On a tray that slopes 30°, a battery pouch up to 180 wide rests with its lower edge against this part, which the user slides along the tray and clamps by hand. The tray is 195 wide and 8 thick, with a lengthways slot 6.5 wide at 86 each side of its centre line. In each slot runs an M4 nut, whose tongue, 12 long and 6.3 wide, stands 1.5 above the tray's surface; a wing screw enters it from above. The pouch's edge has to stay parallel to the seal within 1 mm across its width. Expect 20 N from a careless push, and splashes of electrolyte. One per machine, 200 a year.

Two slots with play in them don't keep a long bar square, so this one guides itself on the tray's edges. A cross bar 16 x 5 has a cheek at each end, 40 long and 6 deep. The gap between the cheeks is 195.15, or 0.15 more than the tray. With all 40 mm on the tray's edges, that allows a skew of 0.15 / 40, which is 0.7 mm across a 180 mm pouch.

The cheeks are 3.5 thick, which makes the stop 202 long. Being 6 deep, they end above the underside of the 8 mm tray.

At x ±86 are 4.5 holes for the wing screws. Round each, a pocket 12.2 x 6.5 and 2 deep is sunk in the underside, so the nuts' tongues don't hold the bar off the tray.

It is milled from 6061-T6 flat bar and anodised. The gap is cut with the stop face against the vice's fixed jaw, so the guides are square to the face that the pouch touches.

CAD program (FreeCAD, mm):

```python
"""Cell stop. Two cheeks run along the tray's edges and keep it square."""

import FreeCAD as App
import Part
from FreeCAD import Vector

CLEAR = {3: 3.4, 4: 4.5, 5: 5.5, 6: 6.6, 8: 9, 10: 11}  # ISO 273
TRAY_W = 195
SLOT_X = 86
SLOT_W = 6.5
STOP_W = 16
STOP_T = 5
STOP_CHEEK, STOP_CHEEK_Y, STOP_GAP = (3.5, 40, 6), -3, TRAY_W + 0.15  # guides along the tray's edges
STOP_L = STOP_GAP + 2 * STOP_CHEEK[0]
STOP_NUT = 12
TONGUE_POCKET = 2
TONGUE_PLAY = 0.2
SIDES = (-1, 1)


def slot(x, length, width):
    """Face of a slot along y, centred on (x, 0)."""
    r = width / 2
    h = length / 2 - r
    a, b = Vector(x + r, -h, 0), Vector(x + r, h, 0)
    c, d = Vector(x - r, h, 0), Vector(x - r, -h, 0)
    edges = [
        Part.LineSegment(a, b).toShape(),
        Part.Arc(b, Vector(x, h + r, 0), c).toShape(),
        Part.LineSegment(c, d).toShape(),
        Part.Arc(d, Vector(x, -h - r, 0), a).toShape(),
    ]
    return Part.Face(Part.Wire(edges))


stop = Part.makeBox(STOP_L, STOP_W, STOP_T, Vector(-STOP_L / 2, -STOP_W / 2, 0))
cheeks = []
for s in SIDES:
    x = s * (STOP_GAP + STOP_CHEEK[0]) / 2
    corner = Vector(x - STOP_CHEEK[0] / 2, STOP_CHEEK_Y - STOP_CHEEK[1] / 2, -STOP_CHEEK[2])
    cheeks.append(Part.makeBox(*STOP_CHEEK, corner))
stop = stop.multiFuse(cheeks).removeSplitter()

for s in SIDES:
    stop = stop.cut(Part.makeCylinder(CLEAR[4] / 2, STOP_T + 2, Vector(s * SLOT_X, 0, -1)))
    pocket = slot(s * SLOT_X, STOP_NUT + TONGUE_PLAY, SLOT_W)  # for the nut's tongue
    stop = stop.cut(pocket.extrude(Vector(0, 0, TONGUE_POCKET)))

result = stop
Part.show(result)
```
